A screw that does not turn moves the gate of a hand-worked valve. Please design it.

Its lower end stands on a clip with a flat top, which is the datum. The clip has a bore 14.4 mm across and 8 mm deep, and the two will be joined for good. The nut has a 1-5 Acme left-hand thread. With the valve shut, that thread lies from 111 to 146.5 mm above the datum. Then the stem rises by 77 mm through the nut and a handwheel, where people read the opening from it.

The worst thrust is 9 kN, as a push or a pull. Grease is supplied at the nut, but the stem is exposed to rain and splashes of stock. The maker needs 1,500 a year.

Rain and splashes call for stainless; 304 is enough here and welds well. The thread's outside is 25.4 mm, so 1 inch bright bar needs no turning on the crests.

The stem reaches 150 mm above the datum, and with the spigot below it is 157 mm long. When shut, the stem ends 3.5 mm above the nut, so the nut's whole thread is still in use after the 2 mm end chamfer.

At the lower end a neck, 19 mm across and 8 mm long, lies just below the thread's 19.8 mm root and gives the thread a place to run out. It is also the thinnest loaded section: 9,000 N over 284 mm² is 32 MPa. The neck's shoulder stands on the clip and carries the push.

A spigot 14 mm across and 7 mm long centres the stem in the clip with 0.4 mm of play and stops 1 mm short of the bore's end, so the shoulder always seats first. A fillet weld round the neck then carries the pull.

The part in FreeCAD (millimetres):

```python
"""Stem. The origin is on the shoulder that stands on the clip."""

from math import radians, tan
import FreeCAD as App
import Part
from FreeCAD import Vector

STEM_D, LEAD, FLANK, ROOT_PLAY, BACKLASH = 25.4, 25.4 / 5, 29 / 2, 0.25, 0.12
STEM_L, NECK_D, NECK_L, STEM_CHAMFER = 150, 19, 8, 2
SPIGOT_D = 14
SPIGOT_L = 7


def acme_half(r, out):
    """Half the width of an Acme groove at this radius; out is 1 on the stem and -1 in the nut."""
    return LEAD / 4 + BACKLASH / 2 + out * (r - STEM_D / 2 + LEAD / 4) * tan(radians(FLANK))


def acme_groove(crest, root, first, turns):
    """Turns of a left-hand groove between two radii; the first begins on +x at this height."""
    out = 1 if crest > root else -1
    mouth = crest + 0.3 * out
    path = Part.makeLongHelix(LEAD, turns * LEAD, crest, 0, True)
    points = [
        Vector(r, 0, side * acme_half(r, out))
        for r, side in ((root, -1), (mouth, -1), (mouth, 1), (root, 1))
    ]
    profile = Part.makePolygon(points + points[:1])
    return path.makePipeShell([profile], True, True, 1).translated(Vector(0, 0, first))


r, neck = STEM_D / 2, NECK_D / 2
# the outline is on -x, which keeps the seam of the stem away from the ends of the turns
outline = [
    Vector(-x, 0, z)
    for x, z in (
        (0, -SPIGOT_L), (SPIGOT_D / 2 - 0.5, -SPIGOT_L), (SPIGOT_D / 2, 0.5 - SPIGOT_L), (SPIGOT_D / 2, 0), (neck, 0),
        (neck, NECK_L), (r, NECK_L + STEM_CHAMFER), (r, STEM_L - STEM_CHAMFER), (neck, STEM_L), (0, STEM_L),
    )
]
stem = Part.Face(Part.makePolygon(outline + outline[:1])).revolve(Vector(0, 0, 0), Vector(0, 0, 1), 360)
stem = stem.cut(acme_groove(r, r - LEAD / 2 - ROOT_PLAY, LEAD, int(STEM_L / LEAD)))

result = stem
Part.show(result)
```
